In a small flapping robot, two thin rods cross a square spine and carry a wing-shaft bearing at each end. This part joins rods and spine. Heights are from its lower neighbour's face.

- Spine: carbon, 1.7 mm square, upright, passing right through.
- Rods: carbon, 0.8 mm, level and parallel, 1.3 mm either side of the spine's axis and 1.6 mm up. They run through to both sides.
- Below: a 3.3 mm square sleeve on the spine. Above: a frame with a round foot, 4.4 mm across, its face at 4.9 mm. The part fills this gap and sets the spacing.
- Load: under 1 N sideways at each rod's end, 11.5 mm out, reversing at 35 Hz.
- The rods must be able to shift slightly until the shafts have lined them up; then everything is fixed for good.
- Dry indoor air; every tenth of a gram counts.
- 10 a year.

The rods pass 0.05 mm from the spine's sides, so one small bead can hold all three. I print it in resin with the spine's hole upright; ten a year pay for no mould.

- **Height:** 4.9 mm, face to face with both neighbours.
- **Spine hole:** 1.9 mm square, 0.2 mm over the spine for glue, with 0.3 mm chamfers at both mouths to lead it in.
- **Rod slot:** one slot takes both rods, 1 mm high and 3.6 mm wide. The rods have 0.2 mm of play in height, so they can settle before glue is wicked in. Two separate holes would break into the spine's hole.
- **Outline:** the ends are 4.4 mm across, to match the frame's foot. The middle swells to 6.4 mm, which leaves about 1.2 mm of resin outside the slot, where the block is cut most.

CAD program (CadQuery, mm):

```python
"""Cross block. Holds a bridge's two rods against the sides of the spine.

The rods run along x. z = 0 lies 0.2 mm above the lower face, from which the brief counts its heights.
"""

import cadquery as cq

MOTOR_Z = 5.5
GLUE_PLAY = 0.2  # on the diameter, in printed sockets
LEAD_IN = 0.3
SPINE_SIDE = 1.7  # the square keys everything on it
SPINE_SEAT = SPINE_SIDE + GLUE_PLAY
BRIDGE_ROD_D = 0.8
BRIDGE_ROD_Y = 1.3
BRIDGE_ROD_Z = 1.4
LEDGE_HEIGHT = 0.8  # thickness of the frame's foot
BLOCK_D = 6.4
BLOCK_END_D = 4.4
BLOCK_OVERHANG = 0.2  # from z = 0 down to the lower face
BLOCK_TOP = MOTOR_Z - LEDGE_HEIGHT


def bead_section(bottom):
    """Half the section of a block."""
    return (
        cq.Workplane("XZ")
        .moveTo(BLOCK_END_D / 2, bottom)
        .lineTo(0, bottom)
        .lineTo(0, BLOCK_TOP)
        .lineTo(BLOCK_END_D / 2, BLOCK_TOP)
        .threePointArc((BLOCK_D / 2, (bottom + BLOCK_TOP) / 2), (BLOCK_END_D / 2, bottom))
        .close()
    )


rod_slot = (
    cq.Workplane("YZ")
    .center(0, BRIDGE_ROD_Z)
    .slot2D(2 * BRIDGE_ROD_Y + BRIDGE_ROD_D + GLUE_PLAY, BRIDGE_ROD_D + GLUE_PLAY)
    .extrude(BLOCK_D, both=True)
)
spine_seat = cq.Workplane("XY").box(SPINE_SEAT, SPINE_SEAT, 3 * MOTOR_Z)

block = (
    bead_section(-BLOCK_OVERHANG)
    .revolve(360, (0, 0, 0), (0, 1, 0))
    .cut(rod_slot)
    .cut(spine_seat)
)

# The edges of the spine's seat, in the lowest and highest faces
result = block.faces("<Z or >Z").edges("%LINE").chamfer(LEAD_IN)
```
